A tension spring holds the side brush arm of a floor sweeper in its outer position, and one end of it hooks on to this part. The arm is a 6 mm steel plate with a 12.2 mm hole; the spring's line runs 21 mm below the plate's underside. With the arm out, a flat tie bar of its linkage lies over the hole, 0.5 mm above the plate. The spring is wound from 2.8 mm wire and its end loop is about 20 mm wide inside. It pulls with 70 N at rest and 180 N when a wall pushes the arm in, and its direction then turns by 20 degrees. The loop must go on by hand from below and must not slip off in use. Two per machine make 600 a year, in dry floor dust.

A round pin lets the spring's loop turn through its 20 degrees, and a groove keeps the loop at its height. The post is turned from 12 mm bright S235 bar, which needs no work on its diameter to fit the 12.2 mm hole, and is parted off complete. It reaches through the full 6 mm of the plate, ends flush with its top, and is welded in from below with a 3 mm fillet all round. The top stays free of weld, since a bead there would foul the tie bar 0.5 mm above.

At the plate, 180 N on a 21 mm lever gives 180 × 21 / 170 = 22 MPa, so mild steel is ample.

The groove is 5 mm wide for the 2.8 mm wire, with room for the loop to tilt, and is cut down to a 7 mm neck. Beyond the groove's middle the post runs on for 6 mm, which leaves a full-diameter head that holds the loop. The end has a 1 mm chamfer. The 20 mm loop passes over the 12 mm head easily.

CAD program (OpenSCAD, mm):

```openscad
// Arm post. Drawn upside down: z = 0 is the plate's underside, and +z points down in the machine.

$fn = 96;

ARM_T = 6;
POST_D = 12;
POST_H = 21;  // from the plate to the groove
POST_NECK = 7;
POST_GROOVE = 5;
POST_BEYOND = 6;
POST_CHAMFER = 1;

module post() {
    r = POST_D / 2;
    neck_r = POST_NECK / 2;
    top = POST_H + POST_BEYOND;

    rotate_extrude()
        polygon([
            [0, -ARM_T],
            [r, -ARM_T],
            [r, POST_H - POST_GROOVE / 2],
            [neck_r, POST_H - POST_GROOVE / 2],
            [neck_r, POST_H + POST_GROOVE / 2],
            [r, POST_H + POST_GROOVE / 2],
            [r, top - POST_CHAMFER],
            [r - POST_CHAMFER, top],
            [0, top]
        ]);
}

post();
```
